- Takes up the play between a pinion and the gear that turns a slide loader's head. It lies on that gear and is sprung against it.
- Datum: gear axis, z 0 at the main gear's upper face.
- Main gear: module 0.5, 72 teeth, aluminium, with a boss 13.95 across and 2.5 high. A nut 16 across flats sits on the boss.
- Brass pinion: 18 teeth, centres 22.5.
- C spring between the gears: wire 1.2, mean radius 9.8, legs out to radius 14.4 and 2.2 either side of its centreline. It gives 60 N mm when wound.
- One leg bears on a 4 mm pin in the main gear, at radius 14 and 1.2 high; the other must bear on this part.
- For assembly, the gears must lock together in the wound position; the main gear has a 2 mm hole at radius 14, opposite the pin. Wound, the spring's legs point 20 degrees clockwise of the pin, seen from above.
- 25 a year.

The teeth must match the main gear: module 0.5, 72 teeth, hobbed on a turned blank. The spring loads them with only 60 / 18 = 3.3 N, so strength matters less than a thin, true disc.

At 2.4 mm thick the gear has 0.1 mm of play under the nut, and turns freely on the boss in a 14 mm bore. The spring lies in a groove 1.4 mm deep in the underside, which leaves a 1 mm floor. I use 303 stainless, which stays stiff at that section, cuts cleanly and does not rub aluminium on aluminium at the boss.

The groove opens into a pocket for the legs and the pin. One wall takes the free leg; the other side leaves the pin room to swing as the spring is wound. The pocket ends at radius 16.2, so 1.2 mm of rim remains under the teeth. A 2 mm hole at radius 14 meets the main gear's hole when the spring is wound.

The model, in build123d:

```python
"""Scissor gear. The spring lies shut in a groove of its underside, its legs toward +x."""

import math
from build123d import *

RIGHT, REAR, UP = Vector(1, 0, 0), Vector(0, 1, 0), Vector(0, 0, 1)
DOWN = -UP
CUT = Mode.SUBTRACT


def polar(radius, angle):
    return radius * math.cos(math.radians(angle)), radius * math.sin(math.radians(angle))


def toward(point, way, x_way=None):
    """A place whose z points this way."""
    return Plane(point, x_dir=x_way or (REAR if abs(way.X) > 0.5 else RIGHT), z_dir=way).location


LEAD_IN = 0.5
MODULE = 0.5
GEAR_TEETH = 72
BACKLASH = 0.03
PIN_R = 14
STOP_PIN = (4, 10)
SCISSOR_W = 2.4
SCISSOR_BORE = 14
SCISSOR_TURN = 70
SETTING_D = 2
BIAS = dict(wire=1.2, r=9.8, bend=2.4, tip=14.4, wound=10)
BIAS_GROOVE, BIAS_ROOM = (8.4, 11.6, 1.4), (16.2, 42, 1.6)  # the groove's radii and depth; the room for the legs and the pin: radius, angle, corners
BIAS_LEG = PIN_R * math.cos(math.radians(SCISSOR_TURN)) - (STOP_PIN[0] + BIAS["wire"]) / 2  # one leg bears on the stop pin, the other on the room's wall


def across(axis, level):
    """The sketch plane across an axis: its points are (y, z), (x, z) or (x, y)."""
    return {"x": Plane.YZ.offset(level), "y": Plane.XZ.offset(-level), "z": Plane.XY.offset(level)}[axis]


def pull(sketch, axis, span, mode):
    extrude(sketch.sketch, span[1] - span[0], dir={"x": RIGHT, "y": REAR, "z": UP}[axis], mode=mode)


def outline(corners):
    """A face through corners (u, v) or (u, v, radius)."""
    with BuildSketch() as sketch:
        Polygon(*[c[:2] for c in corners], align=None)
        for u, v, *radius in corners:
            if radius and radius[0]:
                fillet(sketch.vertices().sort_by_distance((u, v, 0))[0], radius[0])
    return sketch.sketch


def prism(axis, span, corners, mode=Mode.ADD):
    shape = outline(corners)
    with BuildSketch(across(axis, span[0])) as sketch:
        add(shape)
    pull(sketch, axis, span, mode)


def drill(points, way, d, depth):
    """Holes into the face that looks this way."""
    with Locations(*[toward(p, way) for p in points]):
        Cylinder(d / 2, depth, align=(Align.CENTER, Align.CENTER, Align.MAX), mode=CUT)


def sink(points, way, d, down_to):
    with Locations(*[toward(p, way) for p in points]):
        Cone(down_to / 2, d / 2, (d - down_to) / 2, align=(Align.CENTER, Align.CENTER, Align.MAX), mode=CUT)


def seat(points, way, d, depth, lead=LEAD_IN):
    """A reamed or bored seat with its lead-in."""
    drill(points, way, d, depth)
    sink(points, way, d + 2 * lead, d)


def involute(teeth):
    """The outline of a spur gear, 20 degrees, with a tooth on +x."""
    pitch = MODULE * teeth / 2
    base, root, tip = pitch * math.cos(math.radians(20)), pitch - 1.25 * MODULE, pitch + MODULE
    roll = lambda r: math.degrees(math.tan(math.acos(min(base / r, 1))) - math.acos(min(base / r, 1)))
    half = lambda r: 90 / teeth - math.degrees(BACKLASH / 2 / pitch) + roll(pitch) - roll(r)
    radii = [root, max(base, pitch - MODULE / 2), pitch, tip]
    flank = [(r, -half(r)) for r in radii] + [(r, half(r)) for r in radii[::-1]]
    return [polar(r, a + k * 360 / teeth) for k in range(teeth) for r, a in flank]


(inner, outer, depth), (reach, angle, corner), wall = BIAS_GROOVE, BIAS_ROOM, -BIAS_LEG - BIAS["wire"] / 2
sector = outline([(0, wall), (2 * reach, wall), polar(2 * reach, angle), (0, 0)])
with BuildPart() as part:
    prism("z", (0, SCISSOR_W), involute(GEAR_TEETH))
    with BuildSketch() as recess:
        Circle(reach)
        add(sector, mode=Mode.INTERSECT)
        fillet(recess.vertices().sort_by(Axis.X)[-2:], corner)
        Circle(outer)
        Circle(inner, mode=CUT)
    pull(recess, "z", (0, depth), CUT)
    seat([Vector()], DOWN, SCISSOR_BORE, SCISSOR_W, 0.3)
    drill([Vector(*polar(PIN_R, -90 - SCISSOR_TURN))], DOWN, SETTING_D, SCISSOR_W)

result = part.part
```
